- Houses the stator and rear bearing of a 28 mm square, 20 W servo motor. 12,000 a year.
- Datum: shaft axis and mounting face; z negative rearward, y toward the outlets.
- Flange: meets it at z -5.5; spigot 25.98 mm, 1.3 long; M2.5 screws at radius 16.5, 45° and 225°.
- Core: 25.96 mm, z -9.5 to -25.7. Its 1.15 mm yoke must pass 2.0 T mm. Key at radius 12.15, 330°, to z -32.7. Behind the core: insulator and connection ring, 25.1 mm, to z -30.1, with three 1.7 mm phase sockets, y 8.6 to 11.2, on the phase pins' lines.
- Bearing: 13 x 4 mm, rear face at z -37; 17 N radial, 26 N rearward.
- Encoder: seats at z -37, centred on the axis; M2 screws at (±10, 0); 2.4 mm peg, 2 long, at radius 12.15, 330°. Its cover: M2 at (-11.2, 11.2) and (11.2, -11.2).
- Side y 14: phase pins at x -2, 0.6, 3.2, z -31.2; M2 at x -3.5 and 7.5, z -35; earth M2 at x 6.3, z -27.9; 1.5 mm peg at x 2, z -35.3.
- Customer's screws: 4.5 mm heads, radius 16.5, 135° and 315°, entered from behind.

The core's yoke would saturate alone at about 1.8 T, so the frame has to be magnetic. Steel walls of 1.0 mm at the thinnest bring the pair to about 0.9 T.

A closed steel cup with hollow corners suits investment casting. It is cast 1.9 mm thick at the flats and then bored. The 26 mm stator bore and the 13.02 mm bearing seat are cut in one chucking, so they share an axis.

- A lip behind the bearing takes the rearward thrust, and a groove in front holds a snap ring.
- The lip stands inside a turned 16 mm boss, which centres the encoder.
- One 2.5 mm hole through the rear wall clocks the stator from the front and the encoder from behind.
- Two corners are hollowed to 14 mm from the axis, which clears the screw heads by 0.25 mm. The full corners hold the flange's threads.
- A chamfered slot lets the three phase pins through.

CAD program (build123d, mm):

```python
"""Stator frame."""

import math
from build123d import *

SIDE = 28
CORNER_R = 0.8
LEAD_IN = 0.3
FRAME_FRONT = -5.5
FRAME_REAR = -37
RELIEF_END = -32
RELIEF_ROOT = 14  # clears the 4.5 mm head of an M2.5 cap screw by 0.25
RELIEF_R = 14
RELIEF_FILLET, RELIEF_BLEND = 0.5, 1.2
FULL_CORNER = 45
RELIEVED_CORNER = 135
SCREW_D = 2
SCREW_PITCH = 0.4
TAPPED, DRILLED = 4, 5.2  # blind holes in the frame
BOLT_CIRCLE = 33
FLANGE_SCREW_D = 2.5
FLANGE_SCREW_PITCH = 0.45
FLANGE_TAPPED, FLANGE_DRILLED = 5.8, 7.2
REAR_BEARING = (5, 13, 4, 7.6, 10.3)
REAR_BEARING_Z = FRAME_REAR
REAR_SEAT_D = 13.02  # the fixed outer ring is bonded against the lip with retaining compound
SNAP_GROOVE_D, SNAP_GROOVE_W = 13.6, 1.1  # for ring SB 13
STATOR_BORE = 26
RING_ROOM_D, RING_ROOM_END, CAST_ROOM_D = 25.3, -30.5, 24.2
REAR_WALL, REAR_WALL_FILLET = -31.2, 0.8
BOSS_D, BOSS_H, LIP_D = 16, 1.2, 10.6
WIRE_SLOT_W, WIRE_SLOT_FLOOR = 3.4, 8
KEY_ANGLE, KEY_HOLE_D = 330, 2.5  # one hole through the rear wall clocks the stator from the front and the encoder from behind
EARTH_SCREW = (6.3, -27.9)
LAMINATIONS, LAMINATION_T, VARNISH = 45, 0.35, 0.01
STACK = LAMINATIONS * (LAMINATION_T + VARNISH)  # gauged to 0.2 by adding or leaving out a sheet; 0.7 is free in front of its 2 mm end insulator
STACK_FRONT = -9.5
STACK_REAR = STACK_FRONT - STACK
INSULATOR_D, INSULATOR_T = 25.1, 0.8
REAR_INSULATOR_H = 3.4
RING_T = 1
RING_Z = STACK_REAR - REAR_INSULATOR_H - RING_T
PHASE_X, PHASE_STANDOFF = {"U": -2, "V": 0.6, "W": 3.2}, 1.1
PHASE_Z = RING_Z - PHASE_STANDOFF
BASE_SCREW_R = 10
COVER_SCREW_AT = 11.2
POWER_COVER_X = 2
POWER_SCREW_Z = -35
POWER_SCREW_SPAN = 11
SADDLE_PEG_Z = -35.3
SADDLE_PEG_H = 1.5
SADDLE_HOLE_D = 1.6
ON_BASE = (Align.CENTER, Align.CENTER, Align.MIN)
ON_TOP = (Align.CENTER, Align.CENTER, Align.MAX)


def slope(degrees):
    return math.tan(math.radians(degrees))


def polar(r, degrees):
    return r * math.cos(math.radians(degrees)), r * math.sin(math.radians(degrees))


def opposite(x, y):
    return [(x, y), (-x, -y)]


FLANGE_SCREWS = opposite(*polar(BOLT_CIRCLE / 2, FULL_CORNER))
COVER_SCREWS = opposite(-COVER_SCREW_AT, COVER_SCREW_AT)
BASE_SCREWS = opposite(BASE_SCREW_R, 0)
POWER_SCREWS = [(POWER_COVER_X + way * POWER_SCREW_SPAN / 2, POWER_SCREW_Z) for way in (-1, 1)]
KEY_HOLE = polar((INSULATOR_D - INSULATOR_T) / 2, KEY_ANGLE)
WIRE_SLOT_X = PHASE_X["U"], PHASE_X["W"]


def across(z):
    """The plane across the shaft at z."""
    return Plane.XY.offset(z)


def above(y):
    """The plane parallel to the outlet face at height y; its sketches run along the shaft, then across."""
    return Plane.ZX.offset(y)


def half_section(points):
    """A closed outline of (radius, z), to be revolved about Z."""
    with BuildSketch(Plane.XZ) as section:
        with BuildLine():
            Polyline(*points, close=True)
        make_face()
    return section.sketch


def drill_point(d):
    return d / 2 / slope(59)


def tapped_hole(tapped, drilled, d=SCREW_D, pitch=SCREW_PITCH):
    """A blind tapped hole below z = 0, with the drill's point."""
    core = d - pitch
    with BuildPart() as hole:
        revolve(half_section([(0, 0), (d / 2, 0), (d / 2, -tapped), (core / 2, -tapped), (core / 2, -drilled), (0, -drilled - drill_point(core))]))
    return hole.part


def body_section(blend=0.0):
    """The square less its two reliefs, with a blend where these meet the faces."""
    with BuildSketch() as section:
        RectangleRounded(SIDE, SIDE, CORNER_R)
        with PolarLocations(RELIEF_ROOT + RELIEF_R, 2, RELIEVED_CORNER, rotate=False):
            Circle(RELIEF_R, mode=Mode.SUBTRACT)
        if blend:
            fillet(section.vertices().filter_by(lambda v: v.X * v.Y < 0), blend)
    return section.sketch


def wire_slot(grow=0.0):
    """The slot over the phase sockets, about their line; it runs along the shaft, then across."""
    with BuildSketch() as slot:
        with Locations((0, sum(WIRE_SLOT_X) / 2)):
            SlotCenterToCenter(WIRE_SLOT_X[1] - WIRE_SLOT_X[0], WIRE_SLOT_W + 2 * grow, rotation=90)
    return slot.sketch


def frame_skin(front=FRAME_FRONT, rear=FRAME_REAR):
    """The square body, with the two hollow reliefs that clear the mounting screws."""
    with BuildPart() as reliefs:
        with BuildSketch(across(RELIEF_END)):
            with PolarLocations(RELIEF_ROOT + RELIEF_R, 2, RELIEVED_CORNER, rotate=False):
                Circle(RELIEF_R)
        extrude(amount=-RELIEF_END)
        fillet(reliefs.edges().group_by(Axis.Z)[0], RELIEF_FILLET)
    with BuildPart() as skin:
        with BuildSketch(across(rear)):
            RectangleRounded(SIDE, SIDE, CORNER_R)
        extrude(amount=front - rear)
        add(reliefs.part, mode=Mode.SUBTRACT)
        with BuildSketch(across(RELIEF_END + RELIEF_FILLET)):
            add(body_section())
            add(body_section(RELIEF_BLEND), mode=Mode.SUBTRACT)
        extrude(amount=-RELIEF_END, mode=Mode.SUBTRACT)
    return skin.part


def frame_room():
    """The cup's inside as it is cast."""
    with BuildPart() as room:
        with BuildSketch(across(REAR_WALL)):
            Circle(CAST_ROOM_D / 2)
        extrude(amount=-REAR_WALL)
        fillet(room.edges().sort_by(Axis.Z)[0], REAR_WALL_FILLET)
    return room.part


# A steel cup that holds the fixed bearing and backs the stator's yoke, which at 1.15 mm would saturate alone
bore, seat, groove, boss = STATOR_BORE / 2, REAR_SEAT_D / 2, SNAP_GROOVE_D / 2, BOSS_D / 2
groove_z, boss_end = REAR_BEARING_Z + REAR_BEARING[2], FRAME_REAR - BOSS_H
with BuildPart() as frame:
    add(frame_skin())
    revolve(half_section([(0, FRAME_REAR), (boss, FRAME_REAR), (boss, boss_end + LEAD_IN), (boss - LEAD_IN, boss_end), (0, boss_end)]))
    add(frame_room(), mode=Mode.SUBTRACT)
    revolve(half_section([
        (0, FRAME_FRONT), (bore + LEAD_IN, FRAME_FRONT), (bore, FRAME_FRONT - LEAD_IN), (bore, STACK_REAR),
        (RING_ROOM_D / 2, STACK_REAR), (RING_ROOM_D / 2, RING_ROOM_END), (seat + LEAD_IN, RING_ROOM_END),
        (seat + LEAD_IN, REAR_WALL), (seat, REAR_WALL - LEAD_IN), (seat, groove_z + SNAP_GROOVE_W), (groove, groove_z + SNAP_GROOVE_W), (groove, groove_z),
        (seat, groove_z), (seat, REAR_BEARING_Z), (LIP_D / 2, REAR_BEARING_Z), (LIP_D / 2, boss_end), (0, boss_end)]), mode=Mode.SUBTRACT)
    with Locations(*[(x, y, FRAME_FRONT) for x, y in FLANGE_SCREWS]):
        add(tapped_hole(FLANGE_TAPPED, FLANGE_DRILLED, FLANGE_SCREW_D, FLANGE_SCREW_PITCH), mode=Mode.SUBTRACT)
    # Tapped through; the cover's two holes come out in the reliefs, outside the gasket
    with BuildSketch(across(FRAME_REAR)):
        with Locations(*COVER_SCREWS, *BASE_SCREWS):
            Circle(SCREW_D / 2)
    extrude(amount=REAR_WALL - FRAME_REAR, mode=Mode.SUBTRACT)
    with Locations((*KEY_HOLE, FRAME_REAR)):
        Cylinder(KEY_HOLE_D / 2, RING_ROOM_END - FRAME_REAR + LEAD_IN, align=ON_BASE, mode=Mode.SUBTRACT)
    with Locations(*[above(SIDE / 2).location * Pos(z, x) for x, z in POWER_SCREWS]):
        add(tapped_hole(TAPPED, DRILLED), mode=Mode.SUBTRACT)
    with BuildSketch(above(SIDE / 2)):
        with Locations(EARTH_SCREW[::-1]):
            Circle(SCREW_D / 2)
    extrude(amount=-TAPPED, mode=Mode.SUBTRACT)
    with Locations(above(SIDE / 2).location * Pos(SADDLE_PEG_Z, POWER_COVER_X)):
        Cylinder(SADDLE_HOLE_D / 2, SADDLE_PEG_H + LEAD_IN, align=ON_TOP, mode=Mode.SUBTRACT)
    with BuildSketch(above(SIDE / 2)):
        with Locations((PHASE_Z, 0)):
            add(wire_slot())
    extrude(amount=WIRE_SLOT_FLOOR - SIDE / 2, mode=Mode.SUBTRACT)
    chamfer(frame.edges(Select.LAST).group_by(Axis.Y)[-1], LEAD_IN)

result = frame.part
```
